- Links two small servos in a running robot's neck: the lower one turns the head 60° each way, the upper one nods it.
- Datum: the point where both axes cross. X forward, Y left, Z up, mm.
- Lower servo: Ø18 output disc, top at z = −44, four M2.5 threads on Ø12 at 45° to X.
- Chest plate round it: top at z = −41, with a Ø19 hole. Four screw heads on it reach z = −38.5, up to 28 from the axis.
- Upper servo: case 24 wide in X, from z = −28 to 12, mounting face at y = −15. M2.5 threads at x = ±9, z = 9 and −24.
- Load: a 1 kg head, 75 above the datum, at three times its weight: 30 N in any direction.
- 50 a year.

The lower output disc is sunk in the chest plate, while the upper servo must swing over the screw heads beside it. A Ø18 boss, 7 mm high, therefore rises through the plate's hole with 0.5 mm all round. It holds the base 1.5 mm above those heads.

From there the part is a plain angle, 26 mm wide. The 4.5 mm base carries four screws down through the boss. Their heads are 2.5 mm high, and 2 mm stays free between them and the upper servo. The upright is 4 mm thick and takes the servo's four screws from its right-hand face.

A side load of 30 N bends the upright most at its lower screw holes: 30 × 99 mm on the 20.6 × 4 mm left there gives 54 MPa, even if the servo case adds no stiffness.

A bent sheet couldn't include the boss. Milling from 7075-T6 billet makes it in one piece and needs no tooling.

CAD program (build123d, mm):

```python
"""Neck bracket."""

import math
from build123d import *

NECK_Z = 352  # the head's origin
LEFT = 1
CLEARANCE = {2: 2.2, 2.5: 2.7, 3: 3.2, 4: 4.3, 5: 5.3}  # ISO 273, fine
TOP_Z = (305, 311)
SERVO_Y = 12
HORN = (18, 3, 12)
SERVO_HOLES = [(x, y) for x in (-9, 24) for y in (-9, 9)]
NECK_BASE_Z = (-37, -32.5)
NECK_PLATE_Y = (-19, -15)
X, Y, Z = Vector(1, 0, 0), Vector(0, 1, 0), Vector(0, 0, 1)
CUT = Mode.SUBTRACT
FAR = 500


def across(axis, at):
    """The sketch plane square to an axis; its coordinates are the two other axes, in the order x, y, z."""
    return {"x": Plane.YZ.offset(at), "y": Plane.XZ.offset(-at), "z": Plane.XY.offset(at)}[axis]


def oblong(u, v, radius=0):
    """A rectangle over the spans u and v."""
    size = abs(u[1] - u[0]), abs(v[1] - v[0])
    with BuildSketch() as sketch:
        with Locations((sum(u) / 2, sum(v) / 2)):
            RectangleRounded(*size, radius) if radius else Rectangle(*size)
    return sketch.sketch


def discs(d, *centres):
    with BuildSketch() as sketch:
        with Locations(*(centres or [(0, 0)])):
            Circle(d / 2)
    return sketch.sketch


def both(half):
    return -half, half


def ring_of(pcd, angles):
    return [(pcd / 2 * math.cos(math.radians(a)), pcd / 2 * math.sin(math.radians(a))) for a in angles]


def pad(axis, span, sketch, mode=Mode.ADD, at=Location()):
    """Extrudes a sketch over a span along an axis."""
    way = (at * Pos({"x": X, "y": Y, "z": Z}[axis])).position - at.position
    return extrude(at * (across(axis, min(span)) * sketch), abs(span[1] - span[0]), dir=way, mode=mode)


def seat(at, axis, x_way=None, side=LEFT):
    """A place whose Z points along axis; on the right side, its mirror image."""
    flip = lambda v: Vector(Vector(v).X, side * Vector(v).Y, Vector(v).Z)
    x_way = x_way or (Y if abs(Vector(axis).X) > 0.9 else X)
    return Location(Plane(flip(at), flip(x_way), flip(axis)))


def spots(centres, z=0, at=Location(), flip=False):
    """Places for holes and screws on a plane; Z points out of each hole's mouth."""
    return [at * Pos(x, y, z) * Rot(180 * flip, 0, 0) for x, y in centres]


def bore(places, d, depth, above=0, mode=CUT):
    with Locations(*[place * Pos(0, 0, above) for place in places]):
        Cylinder(d / 2, depth + above, align=(Align.CENTER, Align.CENTER, Align.MAX), mode=mode)


NECK_PITCH_AT = seat((0, NECK_PLATE_Y[1], 0), Y, -Z)
HORN_HOLES = ring_of(HORN[2], (45, 135, 225, 315))


def make_neck_bracket():
    with BuildPart() as bracket:
        pad("z", (TOP_Z[0] + HORN[1] - NECK_Z, NECK_BASE_Z[0]), discs(HORN[0]))
        pad("z", NECK_BASE_Z, oblong(both(SERVO_Y + 1), (NECK_PLATE_Y[0], 10)))
        pad("y", NECK_PLATE_Y, oblong(both(SERVO_Y + 1), (NECK_BASE_Z[0], 13)))
        bore(spots(HORN_HOLES, NECK_BASE_Z[1]), CLEARANCE[2.5], FAR)
        bore(spots(SERVO_HOLES, 0, NECK_PITCH_AT), CLEARANCE[2.5], FAR)
    return bracket.part


result = make_neck_bracket(*())
```
